- Anchors the deck-lift actuator of a tracked mower to the chassis, and carries a starter relay. 300 a year.
- Datum: centre of the actuator's anchor pin. The actuator lies level ahead of it and pushes straight back with up to 3,500 N.
- The pin's lug, 8 mm thick and 30 mm high, centred on the pin's height, needs an upright face 48 mm behind the pin.
- Chassis: an upright steel side plate, inner face 41 mm outboard, top edge 35 mm above the pin from 49 mm behind it backwards, and lower ahead of that. Welding is allowed.
- The relay needs a level seat 25 mm above the pin, and an M6 thread 89 mm behind it, in line.
- A cable clip needs an M6 thread in the same seat, 82 mm behind and 36.5 mm inboard.
- Keep clear of a motor: its 76 mm brake drum is level with the pin, axis 33 mm inboard, front end 142 mm behind. The motor's 108 mm square body ends 170 mm behind.
- Keep clear of the deck lift's linkage: as the deck goes down, an eye of 26 mm diameter, 11 to 29 mm outboard, swings back until its rear is 44 mm behind the pin and its centre 49 mm below it.
- Outdoors, wet and muddy.

The thrust acts 41 mm from the side plate, so it bends the joint with 3,500 × 41 = 144 N m. A level plate takes that on edge. It is 5 mm S235 and 110 mm long where it meets the side plate, which gives 14 MPa.

The lug needs an upright face, so the front edge is folded down. The thrust also lies 22.5 mm below the middle of the level plate and tries to tip it with 79 N m. The flange therefore runs 80 mm down the side plate below the bend, and its welded end holds that moment over a good height.

One laser-cut blank with one fold does both jobs. Behind the relay only a 27 mm strip continues along the side plate, which leaves room for the brake drum. Two 8.75 mm holes take M6 self-clinching nuts, so relay and clip bolt on from above. The part is powder coated after welding, with its bolted faces masked.

The part in FreeCAD (millimetres):

```python
"""Step. Carries the starter relay, and takes the thrust of the lift actuator.

+x is ahead, -y outboard, and z = 0 the underside of the level plate; the centre of the actuator's anchor pin is at (-30, -291, -20)."""

import math

import FreeCAD as App
import Part
from FreeCAD import Vector

CLINCH_HOLE = 8.75  # for an M6 self-clinching nut
TRACK_Y = 397
AXLE_L = 120
PLATE_T, PLATE_Y = 5, TRACK_Y - AXLE_L / 2  # outer face of a side plate
INNER_Y = PLATE_Y - PLATE_T
STEP_T = 5
STEP_X = (-198, -162, -88)
STEP_Y = (-305, -240)
STEP_DROP = 80  # its flange runs down the side plate, well past the actuator's lug
STEP_CLIP = (-112, -254.5)
RELAY_AT, RELAY_BOLT = (-143, -283), (24, -8)


def bend(axis, r):
    """The quarter arc of a bend, from the level plate down to the flange."""
    c = r * math.cos(math.pi / 4)
    return Part.Arc(axis + Vector(0, 0, r), axis + Vector(c, 0, c), axis + Vector(r, 0, 0)).toShape()


def holes(shape, d, places):
    """Round holes through the level plate."""
    return shape.cut([Part.makeCylinder(d / 2, STEP_T, Vector(x, y, 0)) for x, y in places])


RELAY_HOLE = (RELAY_AT[0] + RELAY_BOLT[0], RELAY_AT[1] + RELAY_BOLT[1])

# section of the plate, the bend and the flange
r = STEP_T
axis = Vector(STEP_X[2], -INNER_Y, -r)
outer_x, inner_x = axis.x + r + STEP_T, axis.x + r
end_z = axis.z - STEP_DROP
plate_end = Part.makePolygon([
    Vector(axis.x, axis.y, 0),
    Vector(STEP_X[0], axis.y, 0),
    Vector(STEP_X[0], axis.y, STEP_T),
    Vector(axis.x, axis.y, STEP_T),
])
flange_end = Part.makePolygon([
    Vector(outer_x, axis.y, axis.z),
    Vector(outer_x, axis.y, end_z),
    Vector(inner_x, axis.y, end_z),
    Vector(inner_x, axis.y, axis.z),
])
section = Part.Face(Part.Wire(plate_end.Edges + [bend(axis, r + STEP_T)] + flange_end.Edges + [bend(axis, r)]))
step = section.extrude(Vector(0, STEP_Y[1] + INNER_Y, 0))

# the plate is narrower behind
step = step.cut(Part.makeBox(STEP_X[1] - STEP_X[0], STEP_Y[1] - STEP_Y[0], STEP_T, Vector(STEP_X[0], STEP_Y[0], 0)))
step = holes(step, CLINCH_HOLE, [RELAY_HOLE, STEP_CLIP])

result = step
Part.show(result)
```
